Top half of a cat toy car's body. Datum: floor under the axle, x forward, z up, mm.

- Lower shell: meets it at z 22, outline x −18.5 to 55, 40.7 wide, with a locating step 0.73 in from the outside.
- Side panels: stadiums 51.4 × 25 centred at x 18, z 22, with a 0.8 flange behind your wall.
- Windshield: 28.6 wide, from x 28 forward, down to z 24; 1.4 pegs at (31, ±6) and (49, ±8.4).
- Gear covers: hold them down at x 15.9; tops at z 25.7.
- 1.7 screws, 8 long, from below: at x −10.3, over a lug topped at z 18.7, tip at z 24.1; at x 22, through a post ending at z 33.6, its top 3.8 across with a 2.0 hole, tip at z 38.2.
- Tail: plug 2.9 × 3.9, 7 deep, at x −10.3, with a barb on each side, under a flat foot 8.4 across, tipped 39° to the rear at z 38.5.

A cat puts 50 N on the roof at x 18. Stay under z 50. We need 200,000 a year.

The 50 N lands 4 mm from the front screw, so a short boss under the roof stands on the post there. On a ring 3.3 mm outside and 2.0 inside, that is 50 / 5.4 = 9 MPa, which ABS carries.

The shell is injection moulded ABS, 1.6 mm thick, with the roof at z 44.2. It parts at the seam. The side openings run out at the seam, so the core forms them, and the tail's socket opens upward into the cavity. The windows for its barbs are cored from below, so no slide is needed.

A lip 0.8 mm thick and 0.9 deep drops into the lower shell's step. Ribs behind the side openings trap the panels' flanges, and the pair at x 15.9 runs on down to the gear covers. Four lugs, 1.2 mm thick with 1.5 mm holes, take the windshield's pegs. The rear boss hangs under the tail's socket, so one column serves both.

CAD program (build123d, mm):

```python
"""Upper shell."""

from functools import cache
from math import asin, cos, pi, radians, sin, tan
from build123d import *

wall, rib_t, draft = 1.6, 1.0, 0.5
gap = 0.1  # at the seam, and round the panels and windshield
nose_x, rear_x, roof_z, belly_z, seam_z, side_y = 55, -18.5, 44.2, 3.5, 22, 20.25
bonnet_run, boot_run, chin_run = 26, 23, 18  # lengths of the round corners
roof_fullness, belly_fullness, side_cut = 2, 2.8, 0.97
lip_out, lip_in, lip_h = 0.78, 1.56, 0.9  # from the skin
screw_d = 1.7
body_screw_l = 8
pilot_d = 1.35
ear_t = 1.4
body_screws = [(-10.3, 0), (22, 0)]
tower_z = 33.6
panel_x, panel_l, panel_h = 18, 51.4, 25
flange_w = 0.8
flange_y = 17.5
ramp = 0.8
rear_rib_x, clamp_rib_x, front_rib_x, tip_rib_x = 6, 15.9, 31, 42
rib_reach = 2
clamp_reach = 2.8
shield_w, shield_x, shield_z, shield_r = 28.8, 28, 24, 5
stakes = [(x, side * y, z) for x, y, z in ((31, 6, 39.4), (49, 8.4, 23.8)) for side in (1, -1)]
ledge_w, ledge_l, ledge_z = 18, 1.3, 40.2
stake_d = 1.4
lug_w = 3.6
lug_t = 1.2
axle_z = 18
tail_x = body_screws[0][0]
tail_z = 38.5
tail_seat_lean = 39
flare_d = 8.4
plug_x = 3
plug_y = 4
plug_l = 7
latch_z = 34.4
latch_w = 1.8
module = 0.4
stages = [(9, 30), (10, 32), (10, 30)]  # pinion and wheel, from the motor on: 32 to 1
first_span, second_span, third_span = (module * (pinion + wheel) / 2 for pinion, wheel in stages)
second_pin, first_pin = (third_span, 0), (third_span + second_span, 0)
motor_angle = 127
motor_at = (first_pin[0] + first_span * cos(radians(motor_angle)), first_span * sin(radians(motor_angle)))
rooms = [((0, 0), 13.4), (first_pin, 13.4), (second_pin, 14.2), (motor_at, 5.4)]  # centre and diameter round each gear
FROM_BASE = (Align.CENTER, Align.CENTER, Align.MIN)


def post(at, d, end, root, slope=draft):
    """A round boss or hole along z, d across at its end and wider by the draft at its root."""
    h = abs(root - end)
    return Solid.make_cone(d / 2, d / 2 + h * tan(radians(slope)), h, Plane((*at[:2], end), x_dir=(1, 0, 0), z_dir=(0, 0, root - end)))


def rib(xs, ys, end, root, r=0, slope=draft):
    """A rib or pocket along z that spans xs and ys at its end, with corners of radius r."""
    middle, length, width = (sum(xs) / 2, sum(ys) / 2), abs(xs[1] - xs[0]), abs(ys[1] - ys[0])
    with BuildPart() as part:
        for z, more in ((end, 0), (root, abs(root - end) * tan(radians(slope)))):
            with BuildSketch(Plane.XY.offset(z)), Locations(middle):
                if r and 2 * r >= width:
                    SlotOverall(length + 2 * more, width + 2 * more)
                elif r:
                    RectangleRounded(length + 2 * more, width + 2 * more, r + more)
                else:
                    Rectangle(length + 2 * more, width + 2 * more)
        loft(ruled=True)
    return part.part


def flange_rib(xs, side, end, root, reach):
    """A rib behind a side panel's flange, with a ramp that leads the flange in."""
    face_y = flange_y - 1.5 * gap
    blade = rib(xs, (side * (face_y - reach), side * face_y), end, root).solid()
    tip = blade.faces().sort_by(Axis.Z)[0 if end < root else -1]
    return blade.chamfer(min(ramp, reach / 2), None, [tip.edges().sort_by(Axis.Y)[0 if side < 0 else -1]])


def about(middle, size):
    return middle - size / 2, middle + size / 2


def polar(r, angle):
    return r * cos(radians(angle)), r * sin(radians(angle))


def skin_rows(up, inset):
    """Outlines across the body, inset from the skin: y, rear, front, height from the seam, rear and front corner."""
    def drawn_in(t, fullness):
        return (1 - (1 - abs(t) ** fullness) ** (1 / fullness)) / (1 - (1 - side_cut ** fullness) ** (1 / fullness))

    middle = (rear_x + inset, nose_x - inset, *(size - inset for size in (
        (roof_z - seam_z, boot_run, bonnet_run) if up > 0 else (seam_z - belly_z, chin_run, chin_run))))
    r, straight = panel_h / 2 - 0.2 - 0.4 * inset, (panel_l - panel_h) / 2
    edge = (panel_x - straight - r, panel_x + straight + r, r, r, r)
    fullness = (2, 2, roof_fullness if up > 0 else belly_fullness, 2, 2)
    across = [sin(k / 6 * asin(side_cut)) for k in range(-6, 7)]
    return [(t / side_cut * (side_y + gap - 0.92 * inset), *(a + (b - a) * drawn_in(t, n) for a, b, n in zip(middle, edge, fullness))) for t in across]


@cache
def skin(up, inset=0):
    """The solid body above (1) or below (-1) the seam."""
    sections, steps = [], 6
    for y, rear, front, height, rear_run, front_run in skin_rows(up, inset):
        corner = [polar(1, 90 * k / steps) for k in range(steps + 1)]
        crown = [(front - front_run + (rear + rear_run - front + front_run) * k / 4, 1) for k in (1, 2, 3)]
        arch = [*((front - front_run * (1 - c), s) for c, s in corner), *crown, *((rear + rear_run * (1 - c), s) for c, s in corner[::-1])]
        points = [Vector(x, y, seam_z + up * height * s) for x, s in arch]
        ways = [Vector(-tan(radians(2)), 0, way * up) * (height * pi / 2 / steps) for way in (1, -1)]
        curve = Edge.make_spline(points, ways, parameters=list(range(len(points))), scale=False)
        sections.append(Wire([curve, Edge.make_line(points[-1], points[0])]))
    return Solid.make_loft(sections)


def seam_plate(inset, low, high):
    """The body's outline at the seam, inset from the skin, between two heights."""
    rows = skin_rows(1, inset)
    with BuildPart() as plate:
        with BuildSketch(Plane.XY.offset(low)):
            with BuildLine():
                rear, front = (Spline([(row[k], row[0]) for row in rows]) for k in (1, 2))
                Line(rear @ 0, front @ 0)
                Line(rear @ 1, front @ 1)
            make_face()
        extrude(amount=high - low, dir=(0, 0, 1))
    return plate.part


def panel_opening(more=gap, reach=2 * side_y):
    """The outline of the side panels, carried across the body."""
    with BuildPart() as opening:
        with BuildSketch(Plane.XZ), Locations((panel_x, seam_z)):
            SlotOverall(panel_l + 2 * more, panel_h + 2 * more)
        extrude(amount=reach, both=True)
    return opening.part


def panel_rebate(up):
    """Room behind the wall for the flanges of both panels."""
    between = rib((rear_x, nose_x), about(0, 2 * (flange_y + rib_t) + gap), seam_z + up * (panel_h / 2 + 1), seam_z - up * 2)
    return panel_opening(flange_w + gap) & between


def shield_opening(less=0):
    """What the windshield takes out of the body, open upward and forward."""
    with BuildPart() as opening:
        add(rib((shield_x + less, nose_x + 2 * shield_r), about(0, shield_w - 2 * less), shield_z + less / 2, roof_z + 2 * shield_r))
        fillet(opening.edges(), shield_r - less)
    return opening.part


def stake_lug(x, y, z, end, root, slope=draft):
    """The plan of a lug that reaches from the shell under the windshield."""
    reach = (x - lug_w / 2, nose_x - wall) if z < shield_z else (shield_x - lug_t, x + lug_w / 2)
    return rib(reach, about(y, lug_w), end, root, slope=slope)


def tail_socket(more=0):
    return rib(about(tail_x, plug_x + 2 * more), about(0, plug_y + 2 * more), tail_z - plug_l - 0.5 - more, roof_z, r=1 + more)


def tail_windows():
    """Two windows, cored from below, behind whose upper edges the tail's barbs catch."""
    return [rib(about(tail_x, latch_w), (side * plug_y / 2, side * (plug_y / 2 + 2 * lug_t)), latch_z, tail_z - plug_l - 1.8, slope=3) for side in (1, -1)]


def cover_half_height():
    """From the axle to the gear cover's flat top or bottom, where the shells' ribs clamp it."""
    return rooms[0][1] / 2 + rib_t + 0.02


rim_z, inside = seam_z + gap / 2, skin(1, wall / 2)
with BuildPart() as shell:
    add(skin(1))
    split(bisect_by=Plane.XY.offset(rim_z))
    add(skin(1, wall), mode=Mode.SUBTRACT)
    # Lip that sets it on the lower shell
    add(seam_plate(lip_out, rim_z - lip_h, rim_z) - seam_plate(lip_in, seam_z - wall, seam_z + wall))
    # Side openings, with a rebate and ribs that trap the panels; the long ribs also hold the gear covers down
    add([panel_opening(), panel_rebate(1)], mode=Mode.SUBTRACT)
    short_end = seam_z + panel_h / 2 - 2
    for xs, end, reach in ((about(rear_rib_x, rib_t), short_end, rib_reach), (about(clamp_rib_x, rib_t), axle_z + cover_half_height(), clamp_reach),
                           (about(front_rib_x, rib_t), short_end, rib_reach), ((tip_rib_x, nose_x), seam_z + 0.5, rib_t)):
        for side in (1, -1):
            add(flange_rib(xs, side, end, roof_z, reach) & inside)
    # Windshield opening
    ledge = rib(about(shield_x, 2 * ledge_l + 0.4), about(0, ledge_w), ledge_z, roof_z)
    add(ledge & inside)
    add(shield_opening(), mode=Mode.SUBTRACT)
    add(ledge & skin(1, wall + gap / 2))
    for x, y, z in stakes:
        add(stake_lug(x, y, z, z - lug_t, z) & inside)
        if z > shield_z:
            add(rib((shield_x - ledge_l, shield_x + ledge_l + 0.2), about(y, lug_w + 0.4), z - lug_t - gap, ledge_z + gap))
        add(post((x, y), stake_d + gap, z - lug_t - gap, z + gap), mode=Mode.SUBTRACT)
    # Bosses for the body screws: the rear one under the tail's socket, the front one short and cored to the roof
    add(tail_socket(lug_t) & inside)
    for at, end, root, floor in zip(body_screws, (axle_z + ear_t / 2, tower_z), (tail_z - plug_l, roof_z - wall / 2),
                                    (axle_z + body_screw_l - lug_t, roof_z - wall + 2 * gap)):
        add(post(at, 2 * screw_d - gap, end, root))
        add(post(at, pilot_d - gap, floor, end - gap), mode=Mode.SUBTRACT)
    # Flat seat and keyed socket for the tail
    with Locations(Location((tail_x, 0, tail_z), (0, -tail_seat_lean, 0))):
        Cylinder(flare_d, wall, align=FROM_BASE, mode=Mode.SUBTRACT)
    add([tail_socket(), *tail_windows()], mode=Mode.SUBTRACT)

result = shell.part
```
